A hot-swap tray carries a 2.5-inch drive in a server; this is the part under the drive. Datum: tray centre line, front face, underside (x, y, z; mm).

- Drive: 69.85 wide, up to 15 high, rear end at y = 120. M3 holes in its underside at x = ±30.86, y = 29.4 and 106. The countersunk screw heads mustn't stand below z = 0.
- Bay: 71.55 between its walls; the shelf above is at z = 17.6.
- Plastic front: rear face at y = 16, with 2.2 mm screws at x = −31 and 15.7, z = 9.7.
- An earthing leaf is clamped under the head of the screw at x = −31. It wraps forward round the pan's edge, its inner face at x = −34.4 with a bend radius of 1.2.
- Cooling air comes through the front.
- Twelve in each server, 36,000 a year.

Height decides the sheet: a 15 mm drive and its screw heads must fit under 17.6 mm. The pan is 0.5 mm galvanised steel, made in a progressive die, which 36,000 a year justifies.

Four dimples lift the drive to z = 2.0, so its top is at 17.0. The screw heads sink into them from below.

The side walls are 11 high and 70.2 apart inside, which leaves the drive 0.17 mm on each side. They stop 7 mm short of the screw holes, where the dimples need flat sheet. Small lugs widen the floor there to x = ±35.15.

The front wall ends at x = ±33.2, just where the earthing leaf's bend begins. Eighteen holes, 4.2 mm square, let air through it.

A window of 44 × 64 mm in the floor takes out about 11 g that carries nothing.

The model, in FreeCAD:

```python
"""Tray pan."""

import FreeCAD as App
import Part
from FreeCAD import Vector

TRAY_W, TRAY_H, BEZEL_D, PAN_T, PAN_END = 71.2, 17.2, 16, 0.5, 118
DRIVE_END, DIMPLE_D, DIMPLE_H, DIMPLE_HOLE = 120, 4.6, 1.5, 3.5  # the dimples hide the heads of ISO 7046 M3 screws
DRIVE_HOLES = [(s * 61.72 / 2, DRIVE_END - y) for s in (-1, 1) for y in (14, 90.6)]
LEVER_PIN = (21.5, 6.3)
TAIL = 3.6
BEZEL_POSTS = (7.6, 4.4)
BEZEL_SCREWS = [(x, 9.7) for x in (-31, LEVER_PIN[0] - TAIL - BEZEL_POSTS[1] / 2)]


def slab(x, y, z):
    """A box between limits."""
    return Part.makeBox(x[1] - x[0], y[1] - y[0], z[1] - z[0], Vector(x[0], y[0], z[0]))


def fillet(shape, radius, pick):
    """Round the edges whose midpoints are picked."""
    return shape.makeFillet(radius, [e for e in shape.Edges if pick(e.CenterOfMass)])


def dimples(z):
    """Round embosses, pushed in from the back of a sheet."""
    return [
        Part.makeCone(DIMPLE_D / 2 + DIMPLE_H, DIMPLE_D / 2, DIMPLE_H, Vector(x, y, z))
        for x, y in DRIVE_HOLES
    ]


half, (rear_hole, front_hole) = TRAY_W / 2, (y for _, y in DRIVE_HOLES[:2])

# Side walls, bent up from the floor
def side_bends(c):
    return abs(c.x) > 1 and c.z < 1


sides = fillet(
    slab((-half, half), (front_hole + 7, rear_hole - 7), (0, 11)), 2 * PAN_T, side_bends
).cut(
    fillet(
        slab((-half + PAN_T, half - PAN_T), (front_hole, rear_hole), (PAN_T, 12)),
        PAN_T, side_bends,
    )
)

# Floor and front wall
def front_bend(c):
    return c.y < BEZEL_D + 1 and c.z < 1


pan = fillet(
    slab((-half + 2.4, half - 2.4), (BEZEL_D, PAN_END), (0, TRAY_H - 0.4)), 2 * PAN_T, front_bend
).cut(
    fillet(
        slab((-half, half), (BEZEL_D + PAN_T, PAN_END + 1), (PAN_T, TRAY_H)),
        PAN_T, front_bend,
    )
)
pan = pan.fuse(sides)

for y in (front_hole, rear_hole):
    pan = pan.fuse(slab((-half + 0.45, half - 0.45), (y - 5.5, y + 5.5), (0, PAN_T)))
pan = pan.removeSplitter()

# Air windows and bezel screw holes in the front wall
pan = pan.cut([
    slab((x - 2.1, x + 2.1), (BEZEL_D, BEZEL_D + PAN_T), (z - 2.1, z + 2.1))
    for x in (-25 + 5.5 * i for i in range(11) if i not in (7, 8))
    for z in (6, 11.5)
])
pan = pan.cut([
    Part.makeCylinder(2.4 / 2, PAN_T, Vector(x, BEZEL_D, z), Vector(0, 1, 0))
    for x, z in BEZEL_SCREWS
])

# Drive screw dimples
pan = pan.fuse(dimples(PAN_T)).cut(dimples(0))
pan = pan.cut([
    Part.makeCylinder(DIMPLE_HOLE / 2, PAN_T + DIMPLE_H, Vector(x, y, 0))
    for x, y in DRIVE_HOLES
])

# Floor window
window = slab((-22, 22), (68 - 32, 68 + 32), (0, PAN_T))
pan = pan.cut(fillet(window, 4, lambda c: abs(c.x) > 1 and abs(c.y - 68) > 1))

result = pan.removeSplitter()
Part.show(result)
```
